- Holds the outer rings of two bearings apart inside a robot's wrist.
- Bearings: angular-contact, 40 × 62 × 12 mm, in a plain 62 mm bore. The facing sides of their outer rings must stay 33 mm apart.
- A 46 mm sleeve turns with the shaft inside this part, at up to 8 rpm, and must not touch it. It is 33 mm long too and holds the inner rings apart; inner and outer rings are both clamped endwise.
- It slides into the bore by hand after the first bearing, and must come out again for service.
- Axial force from one ring to the other: up to 2 kN.
- Greased and sealed in.
- 20 a year.

Length is what matters here, with square ends, because any tilt would cock the bearings. A turned ring gives both: I face it to 33 mm. Any difference from the sleeve's length goes straight into the bearings as play or extra load, so the two are measured together and the longer one is lapped until they match within 0.01 mm. Equal lengths set the bearings right only if their faces are ground for pairing, so the two must be ordered as a universally matched pair.

The outside is 61.8 mm, 0.2 mm under the bore, so it slides in by hand yet can't sit off centre enough to matter. The inside is free to choose, and I take 56 mm. That leaves a 2.9 mm wall which presses on the outer rings only, and 5 mm of air round the turning sleeve.

The section is 536 mm², so 2 kN gives under 4 MPa, and 6061 aluminium is more than strong enough. It also turns quickly. Chamfers of 0.4 mm keep the edges from scraping the bore on the way in. Sealed in grease, it needs no coating.

The part in CadQuery (millimetres):

```python
"""Roll spacer."""

import cadquery as cq

ROLL_BEARING = (40, 62, 12)
ROLL_SPACER_L = 33

bore = 56
d = ROLL_BEARING[1] - 0.2
length = ROLL_SPACER_L
lead = 0.4

spacer = (
    cq.Workplane("XY")
    .circle(d / 2)
    .circle(bore / 2)
    .extrude(length)
    .faces("|Z")
    .edges()
    .chamfer(lead)
)

result = spacer
```
